Side plate of a lift truck's fork carriage, one left and one right; 200 a year. Positions are (y, z): y forward from the fork heel, z above the floor with the forks down.

- Two roller stubs, 40 mm spigots, at (−154, 100) and (−154, 435); 18 kN fore and aft on each.
- Fork bars lie on its front at y −72: one from z 165 to 327, one from 410 to 572.
- A chain lug, 34 deep about y −225 and 25 thick from z 200 up, sits on its side; it pulls up with 7.8 kN.
- An M14 cable gland at (−225, 152).
- Lowered, the carriage rests on a tie whose top is at z 130, y −218 to −205.
- After 1,456 of travel it must stop against a cross-plate with its underside at z 1,905. That plate is open ahead of y −205.
- Keep ahead of y −249.

The plate joins rollers, fork bars and chain, and its edges can serve as both end stops. I use 19.05 mm S355, laser cut, with its holes drilled.

Between the bars the body is 124 deep. The lower roller bends it there, up to the upper bar's foot, with at most 18 kN x 310 = 5.6 kN m, which gives about 114 MPa.

The rear edge lies at y −196, so the head passes the cross-plate's opening 9 clear. Two projections reach back to y −242. The lower one starts at z 130, where it rests on the tie, and carries the chain lug and the gland's hole. The upper one ends in a shoulder at 1,905 − 1,456 = 449, and that meets the cross-plate. Both run into the body with radii of 5 to 20.

In front, a 28 mm strip runs up to z 548 for the upper bar's weld. The stubs' holes are 40, for welding from behind.

The part in build123d (millimetres):

```python
"""Carriage plate, drawn lying flat: x here is the brief's y, y here is the brief's z, and the thickness runs up from z = 0."""

import math
from build123d import *

T19 = 19.05
T32 = 31.75
STROKE = 1450
RAIL_DEPTH = 101.6
RAIL_REAR = -205
RAIL_Y = RAIL_REAR + RAIL_DEPTH / 2
INNER_Z = (60, 1905)
CARRIAGE_ROLLERS = (100, 435)
OVERRUN = 6  # so far past full lift the carriage meets the cross-plate, with its rollers still wholly in the rails
STUB_SPIGOT = 40
LOWER_TIE_TOP = 130
CHAIN_T = 15
SHEAVE_TREAD = 80  # five pitches, to ISO 4347
SHEAVE_Y = -272.5
SHEAVE_PITCH_R = (SHEAVE_TREAD + CHAIN_T) / 2
CHAIN_FRONT = SHEAVE_Y + SHEAVE_PITCH_R
GRIP_HOLE = 14
CARRIAGE_GRIP_Z = 152
FORK_T = 40
FORK_TOP = 53
BAR_Z = (FORK_TOP - FORK_T + 152, FORK_TOP - FORK_T + 152 + 407)
BAR_REAR = -FORK_T - T32
CHAIN_LUG_Z = 200


def outline(*points):
    """A closed sketch through (u, v) corners; (u, v, r) rounds that corner."""
    spots, marks = [Vector(p[0], p[1]) for p in points], []
    for k, point in enumerate(points):
        here = spots[k]
        back, on = (spots[k - 1] - here).normalized(), (spots[(k + 1) % len(spots)] - here).normalized()
        if len(point) < 3 or not point[2]:
            marks.append((here, None, here))
            continue
        half = math.radians(back.get_angle(on)) / 2
        reach, rise = point[2] / math.tan(half), point[2] / math.sin(half) - point[2]
        marks.append((here + back * reach, here + (back + on).normalized() * rise, here + on * reach))
    with BuildSketch() as sketch:
        with BuildLine():
            for (start, middle, end), following in zip(marks, marks[1:] + marks[:1]):
                if middle is not None:
                    ThreePointArc(start, middle, end)
                if (following[0] - end).length > 1e-4:
                    Line(end, following[0])
        make_face()
    return sketch.sketch


def slab(sketch, start, end, on=Plane.XY, mode=Mode.ADD):
    """Extrudes a sketch on a plane, between two offsets from it."""
    extrude(on.offset(start) * sketch, end - start, dir=on.z_dir, mode=mode)


def boss(diameter, z, points=((0, 0),), on=Plane.XY, mode=Mode.ADD):
    """Cylinders on a plane, between the offsets z."""
    with Locations(*[on.location * Pos(*p[:2], sum(z) / 2) for p in points]):
        Cylinder(diameter / 2, abs(z[1] - z[0]), mode=mode)


def holes(diameter, points=((0, 0),), on=Plane.XY, z=(-2500, 2500)):
    boss(diameter, z, points, on, Mode.SUBTRACT)


with BuildPart() as part:
    foot, top, shoulder = CARRIAGE_ROLLERS[0] - 36, CARRIAGE_ROLLERS[1] + 36, INNER_Z[1] - STROKE - OVERRUN
    front, rear, tail = BAR_REAR - 28, RAIL_Y - 42, CHAIN_FRONT - 17
    slab(outline((front, foot, 10), (front, BAR_Z[0] + 24, 5), (BAR_REAR, BAR_Z[0] + 24), (BAR_REAR, BAR_Z[1] - 24), (front, BAR_Z[1] - 24, 10), (front, top, 10), (rear, top, 10),
                 (rear, shoulder, 5), (tail, shoulder, 5), (tail, shoulder - 30, 10), (rear, shoulder - 80, 20),
                 (rear, CHAIN_LUG_Z + 90, 20), (tail, CHAIN_LUG_Z + 40, 10), (tail, LOWER_TIE_TOP, 5), (rear, LOWER_TIE_TOP, 5), (rear, foot, 10)), 0, T19)
    holes(STUB_SPIGOT, [(RAIL_Y, z) for z in CARRIAGE_ROLLERS])
    holes(GRIP_HOLE, [(CHAIN_FRONT, CARRIAGE_GRIP_Z)])

result = part.part
```
